A slope glider's left wing half needs its moving trailing edge, which steers in both pitch and roll and sees a hinge moment of 0.13 N m. Take the inboard end of the hinge line as datum, x outboard and y aft in mm: the hinge is a flexible tape on the top skin over a 1.5 gap, running to (406, 150), where a fin stands, and the fixed panel ends at x −1.5. The wing profile to be continued is 11 to 13 deep at the hinge and 5 thick at the trailing edge, which lies at y 59 inboard and y 220 at the fin; the surface swings 24.4° each way, carries a horn at x 21 whose tongue (1.5 thick, 23 long, 4.5 deep) starts 16 behind the hinge, and may use a 5 × 1 × 330 carbon strip. Before flight the owner irons 30 to 80 micron film over the wing and this surface. The yearly need is 300.

The surface is long and thin, and the horn drives it near one end, so bending and twist are the problem. It is routed from EPP plank to the wing's own profile. A slit 5 mm deep takes the carbon strip on edge in the underside, 10 mm behind the hinge, which is clear of the horn's tongue. The strip stiffens the surface in bending but hardly in twist. That is left to the ironed-on film, which makes a closed tube of the skin. Bare foam would twist by tens of degrees at 0.13 N m, so the surface mustn't be flown uncovered.

The front face falls away from the hinge at 13° and then curves further back. With a like face on the panel that gives 26°, so the foam doesn't touch at 24.4°.

The hinge is swept 20°, so at full travel the outer trailing corner moves up to about 3 mm towards the fin. A parallel 2 mm gap would close there. The end therefore starts 2 mm from the fin at the hinge and is cut back to 14 mm at the trailing edge.

The horn's slot is 1.5 mm wide and runs fore and aft rather than square to the hinge. It is 4.5 mm deep at its rear end and, as its floor is level while the underside rises aft, about 6.2 mm at the front.

The part in build123d (millimetres):

```python
"""Left elevon.

The sizes below are in the wing's frame: x outboard from its centre line, y aft from its nose, z up.
The finished part has its origin at the inboard end of the hinge line, with x along the hinge (20 degrees from the brief's x), y aft and square to it, z up."""

import functools
import math
from build123d import *

LEFT = 1
TOP, UNDER = 1, -1
HALF_SPAN = 600
KINK_X = 194
TIP_LE = 351
STATIONS = [(0, 360, -2), (KINK_X, 412, 0.5), (HALF_SPAN, 573, 2)]  # x, y of the trailing edge, z of its underside (washout)
TE_THICK = 5
FOIL = {TOP: (0, 0.016, 0.037, 0.054, 0.068, 0.077, 0.057, -0.008, 0),
        UNDER: (0, -0.013, -0.025, -0.032, -0.028, -0.020, -0.013, -0.033, 0)}
HINGE_IN_Y, HINGE_OUT_Y = 353, 503
WEB_THICK = 0.15
HINGE_GAP = 1.5  # under the tape
NOTCH_ANGLE, NOTCH_R = 13, 50  # each flank of the notch under the hinge
SLIT_W = 3
FIN_GAP, CUT_BACK = 2, 14  # elevon to fin, at the hinge and at the trailing edge
STRIP_H, STRIP_W = 5, 1
SHORT_STRIP = 330
STIFFENER_START, STIFFENER_AFT = 18, 10  # along and behind the hinge
SERVO_X = 211
ARM_LIFT = 0.5
ARM_HUB_H = 4.5
ARM_THICK = 2
ROD_X = SERVO_X + ARM_LIFT + ARM_HUB_H - ARM_THICK / 2
HORN_THICK = 1.5
HORN_TONGUE, HORN_DEPTH = (16, 39), 4.5
THROUGH = 40


def station(x):
    """Leading edge, chord and height of the trailing edge's underside at x."""
    (x0, te0, rise0), (x1, te1, rise1) = STATIONS[:2] if x <= KINK_X else STATIONS[1:]
    share = (x - x0) / (x1 - x0)
    nose = TIP_LE * x / HALF_SPAN
    return nose, te0 + (te1 - te0) * share - nose, rise0 + (rise1 - rise0) * share


def foil_poles(x, face):
    """Bezier poles (y, z) of one face of the section at x; its parameter is the root of the chord fraction."""
    nose, chord, rise = station(x)
    n = len(FOIL[face]) - 1
    shares = [i * (i - 1) / (n * (n - 1)) for i in range(n + 1)]
    return [(nose + chord * u, chord * v + (rise + TE_THICK * (face == TOP)) * u) for u, v in zip(shares, FOIL[face])]


def foil_point(x, t, face):
    poles = foil_poles(x, face)
    n = len(poles) - 1
    weights = [math.comb(n, i) * t**i * (1 - t) ** (n - i) for i in range(n + 1)]
    return Vector(x, *(sum(w * p[k] for w, p in zip(weights, poles)) for k in (0, 1)))


def on_skin(x, y, face):
    nose, chord, _ = station(x)
    return foil_point(x, math.sqrt((y - nose) / chord), face)


def sided(point, side):
    return Vector(side * point.X, point.Y, point.Z)


def notch_flank(depth):
    """Half the notch's width at that depth under the hinge."""
    start = math.radians(NOTCH_ANGLE)
    return HINGE_GAP / 2 + NOTCH_R * (math.cos(start) - math.cos(math.asin(math.sin(start) + depth / NOTCH_R)))


def hinge_at(x):
    return HINGE_IN + (HINGE_OUT - HINGE_IN) * ((x - KINK_X) / (HALF_SPAN - KINK_X))


def strip_plane(a, b, face):
    """A strip's place: x along its outer edge from a to b, y into the foam."""
    along = (b - a).normalized()
    return Plane(a, x_dir=along, z_dir=along.cross(Vector(0, 0, -face)))


def elevon_plane(side=LEFT):
    """An elevon's own frame: x along the hinge, y aft."""
    along = sided(HINGE_OUT - HINGE_IN, side).normalized() * side
    return Plane(sided(HINGE_IN, side), x_dir=along, z_dir=along.cross(Vector(0, 0, 1).cross(along)))


def stiffener_plane(side=LEFT):
    ends = [elevon_plane().from_local_coords((s, STIFFENER_AFT, 0)) for s in (STIFFENER_START, STIFFENER_START + SHORT_STRIP)]
    return strip_plane(*(sided(on_skin(p.X, p.Y, UNDER), side) for p in ends), UNDER)


def horn_plane(side=LEFT):
    """On the elevon's underside, square under the hinge."""
    hinge = hinge_at(ROD_X)
    front, back = (on_skin(ROD_X, hinge.Y + y, UNDER) for y in HORN_TONGUE)
    aft = (back - front).normalized()
    return Plane(sided(front + aft * (hinge - front).dot(aft), side), x_dir=(1, 0, 0), z_dir=Vector(1, 0, 0).cross(aft))


HINGE_IN, HINGE_OUT = (on_skin(x, y, TOP) + Vector(0, 0, WEB_THICK / 2) for x, y in ((KINK_X, HINGE_IN_Y), (HALF_SPAN, HINGE_OUT_Y)))
ELEVON_X = KINK_X + SLIT_W / 2
HORN_SLOT = [horn_plane().from_local_coords((0, y, HORN_DEPTH)) for y in (HORN_TONGUE[0], HORN_TONGUE[1] + 0.3)]


def slot_sketch(a, b, width):
    a, b = Vector(*a), Vector(*b)
    with BuildSketch() as sketch:
        SlotCenterPoint((a + b) / 2, b, width)
    return sketch.sketch


@functools.cache
def wing_skin():
    """The outer shape of the left half: two ruled panels."""
    with BuildPart() as skin:
        for x, _, _ in STATIONS:
            with BuildSketch(Plane.YZ.offset(x)):
                with BuildLine():
                    top = Bezier(*foil_poles(x, TOP))
                    under = Bezier(*foil_poles(x, UNDER))
                    Line(top @ 1, under @ 1)
                make_face()
        loft(ruled=True)
    return skin.part


def behind_flank(way):
    """All that lies behind the notch's front (-1) or rear (1) flank, in the elevon's frame."""
    with BuildPart() as room:
        with BuildSketch(Plane.YZ):
            with BuildLine():
                flank = ThreePointArc(*((way * notch_flank(depth), -depth) for depth in (-4, 7, 18)))
                Polyline(flank @ 1, (3 * THROUGH, (flank @ 1).Y), (3 * THROUGH, (flank @ 0).Y), flank @ 0)
            make_face()
        extrude(amount=HALF_SPAN, both=True)
    return room.part


def strip_slit(plane, start, end):
    """A round-ended slit for a strip that lies in that plane."""
    with BuildPart() as slit:
        with BuildSketch(Plane(plane.origin + plane.y_dir * STRIP_H, x_dir=plane.x_dir, z_dir=-plane.y_dir)):
            add(slot_sketch((start, 0), (end, 0), STRIP_W))
        extrude(amount=2 * STRIP_H)
    return slit.part


def elevon_corners():
    """The left elevon's corners: hinge inboard, hinge outboard, trailing edge outboard, trailing edge inboard."""
    return [hinge_at(ELEVON_X), hinge_at(HALF_SPAN - FIN_GAP), foil_point(HALF_SPAN - CUT_BACK, 1, TOP), foil_point(ELEVON_X, 1, TOP)]


@functools.cache
def make_left_elevon():
    local = elevon_plane().to_local_coords
    root, tip, tail, heel = (Vector(local(p).X, local(p).Y) for p in elevon_corners())
    with BuildPart() as elevon:
        add(local(wing_skin()))
        add(behind_flank(1), mode=Mode.INTERSECT)
        with BuildSketch():
            Polygon(root * 2 - heel, tip * 2 - tail, tail * 2 - tip, heel * 2 - root, align=None)
        extrude(amount=THROUGH, both=True, mode=Mode.INTERSECT)
        add(local(strip_slit(stiffener_plane(), 0, SHORT_STRIP)), mode=Mode.SUBTRACT)
        with BuildSketch(Plane.XY.offset(local(HORN_SLOT[1]).Z)):
            add(slot_sketch(*((local(p).X, local(p).Y) for p in HORN_SLOT), HORN_THICK))
        extrude(amount=-THROUGH, mode=Mode.SUBTRACT)
    return elevon.part


result = make_left_elevon()
```
